- Turns a motor's drive through 90 degrees and passes it on. Datum: its fixed 2 mm steel axle; z 0 is the height of the motor's axis; mm.
- Motor pinion: 8 teeth, module 0.5, shift +0.2, above this gear, from 8.0 to 12.5 out from the axle. Ratio 4:1.
- Driven gear: 33 teeth, module 0.5, shift -0.3, on a parallel axis 11 away, z -1.2 to 0.7. Ratio 3:1.
- On that axis, below z -1.35, is a sleeve 3.7 across.
- Thrust seat at z -6.4, 4.6 across. Another gear turns on the same axle from z 1.2 up.
- 1,080 rpm free; 34 N mm when stalled, which also pushes it onto the seat.
- Greased, enclosed. 20,000 a year.

Two ratios fix the teeth: 32 on the face for 4:1, and an 11-tooth pinion for 3:1. Both are moulded in one piece of acetal, so no joint carries the torque.

The face teeth lie between radii of 7.75 and 8.85 mm, as far out as the neighbouring sleeve allows: the 17.8 mm disc passes it with about 0.25 mm to spare. Each tooth follows the rack that rolls on the motor pinion at its radius, so it changes shape along its length.

The 11-tooth pinion is shifted by +0.3 for a thicker root and ends at z 1.05, 0.15 mm short of the next gear. The 2.1 mm bore runs loose on the axle.

Separation pushes the gear onto its seat. A ring 4.6 mm across takes this and stands 0.4 mm proud of the 6.6 mm hub. The moulding gate sits on the lower land, where its mark touches nothing.

CAD program (CadQuery, mm):

```python
"""Crown gear. Turns the drive through 90 degrees; loose on the idler axle."""

import math
import cadquery as cq

END_PLAY = 0.15
BEARING_PLAY = 0.1
LEAD_IN = 0.3
AXLE_D = 2
PRESSURE, BACKLASH, ROOT_ROUND = 20, 0.1, 0.3  # the root's radius is in modules
Z_MOTOR, Z_CROWN, CROWN_MODULE, MOTOR_SHIFT = 8, 32, 0.5, 0.2
Z_CROWN_PINION = 11
SECOND_MODULE = 0.5
CROWN_SHIFT = 0.3
HUB_D, CROWN_HUB_D = 4.6, 6.6  # the crown gear's thrust ring, and the hub that it stands proud of
CROWN_FOOT, CROWN_DISC, CROWN_TIPS, CROWN_RING, CROWN_D = -6.4, (-4.1, -2.75), -1.7, (7.75, 8.85), 17.8
THIRD_WHEEL = (1.2, 3.6)
GATE_DIMPLE = (1.8, 0.4)


def polar(radius, degrees):
    return radius * math.cos(math.radians(degrees)), radius * math.sin(math.radians(degrees))


def bore(diameter, z0, z1):
    """A hole up z with a lead-in at z0."""
    r = diameter / 2
    return (
        cq.Workplane("XZ")
        .polyline([(0, z0), (r + LEAD_IN, z0), (r, z0 + LEAD_IN), (r, z1), (0, z1)])
        .close()
        .revolve(360, (0, 0, 0), (0, 1, 0))
    )


def involute(angle):
    return math.tan(angle) - angle


def half_tooth(teeth, module, shift, radius):
    """Half the angle of an involute tooth at that radius, in degrees."""
    pressure, pitch = math.radians(PRESSURE), module * teeth / 2
    thick = module * (math.pi / 2 + 2 * shift * math.tan(pressure)) - BACKLASH / 2
    there = math.acos(min(1, pitch * math.cos(pressure) / radius))
    return math.degrees(thick / (2 * pitch) + involute(pressure) - involute(there))


def toothed(teeth, module, shift, z0, z1):
    """A spur gear with one tooth on +x; the flanks run radially from the base circle into rounded roots."""
    pitch = module * teeth / 2
    tip, base, root = pitch + module * (1 + shift), pitch * math.cos(math.radians(PRESSURE)), pitch - module * (1.25 - shift)
    flank = [(r, half_tooth(teeth, module, shift, r)) for r in (base, (base + tip) / 2, tip)]
    foot, step = flank[0][1], 360 / teeth
    outline = cq.Workplane("XY", origin=(0, 0, z0)).moveTo(*polar(root, -foot))
    for at in (k * step for k in range(teeth)):
        rise, fall = ([polar(r, at + side * half) for r, half in flank] for side in (-1, 1))
        outline = (
            outline.lineTo(*rise[0])
            .threePointArc(rise[1], rise[2])
            .lineTo(*fall[2])
            .threePointArc(fall[1], fall[0])
            .lineTo(*polar(root, at + foot))
        )
        if at < 360 - 1.5 * step:
            outline = outline.lineTo(*polar(root, at + step - foot))
    return (
        outline.close()
        .extrude(z1 - z0)
        .edges("|Z")
        .filter(lambda e: math.hypot(e.Center().x, e.Center().y) < root + 0.01)
        .fillet(ROOT_ROUND * module)
    )


def crown_tooth():
    """A face-gear tooth on +x: at each radius, the rack that rolls on the motor's pinion there."""
    sections = []
    for radius in CROWN_RING:
        rolling = radius * Z_MOTOR / Z_CROWN
        lean = math.tan(math.acos(CROWN_MODULE * Z_MOTOR / 2 * math.cos(math.radians(PRESSURE)) / rolling))
        half = math.pi * radius / Z_CROWN - rolling * math.radians(half_tooth(Z_MOTOR, CROWN_MODULE, MOTOR_SHIFT, rolling)) - BACKLASH / 2
        root, tip = (half - lean * (z + rolling) for z in (CROWN_DISC[1], CROWN_TIPS))
        corners = [(-root, CROWN_DISC[1]), (root, CROWN_DISC[1]), (tip, CROWN_TIPS), (-tip, CROWN_TIPS)]
        sections.append(cq.Wire.makePolygon([cq.Vector(radius, y, z) for y, z in corners], close=True))
    return cq.Solid.makeLoft(sections, True)


top, land = THIRD_WHEEL[0] - END_PLAY, CROWN_FOOT + GATE_DIMPLE[1]
body = (
    cq.Workplane("XZ")
    .moveTo(0, CROWN_FOOT)
    .lineTo(HUB_D / 2, CROWN_FOOT)
    .lineTo(HUB_D / 2, land)
    .lineTo(CROWN_HUB_D / 2, land)
    .lineTo(CROWN_HUB_D / 2, CROWN_DISC[0] - LEAD_IN)
    .tangentArcPoint((CROWN_HUB_D / 2 + LEAD_IN, CROWN_DISC[0]), relative=False)
    .lineTo(CROWN_D / 2, CROWN_DISC[0])
    .lineTo(CROWN_D / 2, CROWN_DISC[1])
    .lineTo(0, CROWN_DISC[1])
    .close()
    .revolve(360, (0, 0, 0), (0, 1, 0))
)
tooth = crown_tooth()
crown = cq.Workplane("XY").polarArray(0, 0, 360, Z_CROWN).eachpoint(lambda loc: tooth.moved(loc))

result = (
    body.union(crown)
    .union(toothed(Z_CROWN_PINION, SECOND_MODULE, CROWN_SHIFT, CROWN_DISC[1], top))
    .cut(bore(AXLE_D + BEARING_PLAY, CROWN_FOOT, top))
)
```
